On each shoulder of a talking robot a 50 mm speaker sits behind an oval panel. We need 4,000 panels a year, two per robot, and one design must serve left and right.

- The panel lies on an oval rim, 102 mm up the body and 76 across, whose face stands 1.6 mm above the body's skin. The oval is egg-shaped: two half ellipses that meet at its widest line, 8 mm below its centre. An even margin of the rim should stay visible.
- Datum: the oval's centre on the skin, 119 mm from the robot's middle and 301 high; the outward normal points 25 degrees above level.
- The skin is curved both ways: half width 138, 120, 105 and 94 mm at heights 252, 300, 330 and 348, half depth 127, 108, 93 and 82, alike to front and back.
- The speaker's centre is 8 mm below the oval's, its face 4.5 mm under the skin. The rim's round opening there is 47.6 mm, widening outward to 48.
- Sound must get out; fingers and pencils must not reach the cone.

A thin shell curved both ways, with 127 holes and a locating ring, comes out of one mould without further work, so the panel is injection moulded ABS.

It is an oval of 98.8 x 72.8 mm, which leaves 1.6 mm of rim showing all round. Its underside follows the rim's face with 0.05 mm for adhesive, and it is 1.95 mm thick. Since the body is alike to front and back at this height, the same panel fits both shoulders.

A ring on the back, 47.3 mm across at its end, enters the rim's 47.6 opening and centres the panel while the adhesive sets. It ends 2.5 mm under the skin, 2 short of the speaker's face. Being round, it does not stop the panel from turning, and each degree makes the margin about 0.36 mm wider on one side and narrower on the other. So the panel is glued in a jig, which fits round both rim and panel and holds the panel upright until the adhesive has set.

The sound holes are 1.8 mm, too small for a finger or a pencil, in circles of 6, 12, 18, 24, 30 and 36 round a middle one, 3 mm from circle to circle. They are centred on the speaker, not on the oval, and run along the mould's opening direction, so plain pins form them.

A speaker's grille should open about 20% of the area inside the ring, and this sets the number of holes. Circles 6 mm apart, with 37 holes in all, would open only 94 mm², 6%, and speech would sound muffled. The 127 holes open 323 mm², 20%, and leave 1.2 mm of plastic between them.

The part in FreeCAD (millimetres):

```python
"""Shoulder panel."""

import math

import FreeCAD as App
import Part
from FreeCAD import Vector

FLOOR_Z = 47
SEAM_Z = 75
SKIRT_ROUND = (24, 27)  # in plan, in height
BODY_ROWS = [(75, 160, 163, 190, 2.35), (105, 158.5, 160, 184, 2.35), (140, 156, 155, 174, 2.35), (180, 152, 147, 159, 2.3),
             (215, 147, 138, 143, 2.3), (252, 138, 127, 127, 2.3), (300, 120, 108, 108, 2.3), (330, 105, 93, 93, 2.25),
             (348, 94, 82, 82, 2.2), (363, 79, 70, 70, 2.1), (373, 66, 59, 59, 2), (382, 51, 47, 47, 2), (389, 34, 32, 32, 2), (393, 17, 16, 16, 2)]
SHOULDER_AT, SHOULDER_LEAN = (119, 0, 301), 25
SHOULDER_L, SHOULDER_W, SHOULDER_RIM, SHOULDER_PROUD = 102, 76, 1.6, 3.6
SPEAKER_D = 50
SPEAKER_DOWN = 8


def polar(radius, degrees):
    return radius * math.cos(math.radians(degrees)), radius * math.sin(math.radians(degrees))


def rod(at, way, d, length):
    """A cylinder that starts at a point."""
    return Part.makeCylinder(d / 2, length, Vector(*at), Vector(*way))


def ring(points):
    """A closed smooth curve."""
    curve = Part.BSplineCurve()
    curve.interpolate(Points=[Vector(*p) for p in points], PeriodicFlag=True,
                      Parameters=[float(k) for k in range(len(points) + 1)])
    return Part.Wire([curve.toShape()])


def oval(half_width, below, above, full, count=32, start=90):
    """Points of a superellipse: 2 is an ellipse, more is fuller."""
    ways = [polar(1, 360 * k / count + start) for k in range(count)]
    sizes = [(abs(u) ** full + abs(v) ** full) ** (-1 / full) for u, v in ways]
    return [(half_width * s * u, (above if v > 0 else below) * s * v) for (u, v), s in zip(ways, sizes)]


def shifted(profile, by):
    """A profile moved square to itself, toward the left of its run."""
    out = []
    for k, (u, v) in enumerate(profile):
        way = Vector()
        for a, b in zip(profile[max(k - 1, 0):k + 1], profile[max(k - 1, 0) + 1:k + 2]):
            way += Vector(b[0] - a[0], b[1] - a[1], 0).normalize()
        way.normalize()
        out.append((u - by * way.y, v + by * way.x))
    return out


def trunk(out=0.0):
    """The pear-shaped body, its skin moved outward by out."""
    _, half, front, back, full = BODY_ROWS[0]
    skirt = [polar(1, a) for a in range(90, 0, -15)]
    rows = [(FLOOR_Z + SKIRT_ROUND[1] * (skirt[0][1] - s), *(v - SKIRT_ROUND[0] * (1 - c) for v in (half, front, back)), full) for c, s in skirt]
    rows += [BODY_ROWS[0], (SEAM_Z + 11, half - 0.45, front - 0.7, back - 1.4, full), *BODY_ROWS[1:]]
    sides = [shifted([(r[i], r[0]) for r in rows], -out) for i in (1, 2, 3)]
    wires = []
    for k, row in enumerate(rows):
        z, half, front, back = (sides[0][k][1], *(s[k][0] for s in sides)) if k else (FLOOR_Z - out, *row[1:4])
        wires.append(ring([(x, y, z) for x, y in oval(half, front, back, row[4])]))
    return Part.makeLoft(wires, True, False, False, 8)


def shoulder_plane():
    """x across the panel, y up it, z out of the body."""
    c, s = polar(1, SHOULDER_LEAN)
    return App.Placement(Vector(*SHOULDER_AT), App.Rotation(Vector(0, 1, 0), Vector(-s, 0, c), Vector(c, 0, s), "ZXY"))


def shoulder_egg(grow=0.0):
    half = SHOULDER_L / 2
    points = oval(SHOULDER_W / 2 + grow, half - SPEAKER_DOWN + grow, half + SPEAKER_DOWN + grow, 2, 16)
    return Part.Face(ring([(x, y - SPEAKER_DOWN, -25) for x, y in points])).extrude(Vector(0, 0, 60))


def shoulder_local(shape):
    return shape.transformed(shoulder_plane().inverse().toMatrix())


GRILLE = [(0, 0)] + [polar(r, 360 * k / n) for r, n in ((3, 6), (6, 12), (9, 18), (12, 24), (15, 30), (18, 36)) for k in range(n)]  # sound holes, a fifth of the area inside the ring

panel = shoulder_egg(-1.6).common(shoulder_local(trunk(SHOULDER_PROUD)))
panel = panel.cut(shoulder_local(trunk(SHOULDER_RIM + 0.05)))

spigot_at = Vector(0, -SPEAKER_DOWN, -2.5)
spigot = Part.makeCone(SPEAKER_D / 2 - 1.35, SPEAKER_D / 2 - 1.2, 10.5, spigot_at)
spigot = spigot.cut(Part.makeCone(SPEAKER_D / 2 - 2.5, SPEAKER_D / 2 - 2.7, 10.5, spigot_at))
panel = panel.fuse(spigot.common(shoulder_local(trunk(2.6))))

result = panel.cut([rod((x, y - SPEAKER_DOWN, -5), (0, 0, 1), 1.8, 15) for x, y in GRILLE])
Part.show(result)
```
